Where a crossbar meets a landing leg on a spray drone, two identical pieces close round both tubes from opposite sides. The leg is 20 mm in diameter and the crossbar 16 mm; their axes meet at right angles in one plane, the crossbar starts 13 mm from the leg's axis, and the tubes have 4.2 mm holes square to that plane, one where the axes meet and one 30 mm along the crossbar. A one-sided landing spreads the legs and pulls along the crossbar with up to 110 N, in mud and pesticide mist, and at four pieces an aircraft we use 2,000 a year.

One shape has to serve for both sides, so the half is symmetrical about the crossbar's axis and a single mould makes all 2,000. Glass-filled nylon doesn't corrode and is strong enough for this small load.

The half follows the tubes with a 3 mm wall, 38 mm along the leg and out to 42 mm along the crossbar. Its joint face stands back 0.2 mm from the tubes' middle plane, so two halves leave a 0.4 mm gap and the bolts squeeze the tubes. Its end faces have 2° of draft.

Two round bosses give the M4 screw heads and nuts flat seats on the curved back. The 4.2 mm holes are drilled in a jig after moulding, to line up with those in the tubes. At the crossbar's bolt each half takes 55 N on about 4 x 5.3 mm, or 3 MPa, so the joint holds even if the grip slackens.

The part in CadQuery (millimetres):

```python
"""Tee half."""

import cadquery as cq

CLAMP_GAP = 0.2
SKID_D = 20
CROSSBAR_D = 16
TEE_HALF, TEE_BRANCH, TEE_WALL, TEE_BOLT = 19, 42, 3, 30

TEE_TOP = SKID_D / 2 + TEE_WALL + 0.3
TEE_BORES = [(x, 0) for x in (0, TEE_BOLT)]


def tee_channels(more):
    """The seats of leg and crossbar in a tee, or the same with more on their radii."""
    leg = cq.Workplane("XZ").circle(SKID_D / 2 + more).extrude(80, both=True)
    crossbar = cq.Workplane("YZ").circle(CROSSBAR_D / 2 + more).extrude(90)
    return leg.union(crossbar)


boss = cq.Solid.makeCone(5.2, 4.6, TEE_TOP - 6)
bosses = (
    cq.Workplane("XY", origin=(0, 0, 6))
    .pushPoints(TEE_BORES)
    .eachpoint(lambda loc: boss.moved(loc), True)
)

envelope = (
    cq.Workplane("XY", origin=(0, 0, CLAMP_GAP))
    .center((TEE_BRANCH - 20) / 2, 0)
    .rect(TEE_BRANCH + 20, 2 * TEE_HALF)
    .extrude(20 - CLAMP_GAP, taper=2)
)

bores = (
    cq.Workplane("XY", origin=(0, 0, TEE_TOP))
    .pushPoints(TEE_BORES)
    .circle(4.2 / 2)
    .extrude(-9)
)

result = (
    tee_channels(TEE_WALL)
    .union(bosses)
    .intersect(envelope)
    .cut(tee_channels(0))
    .cut(bores)
)
```
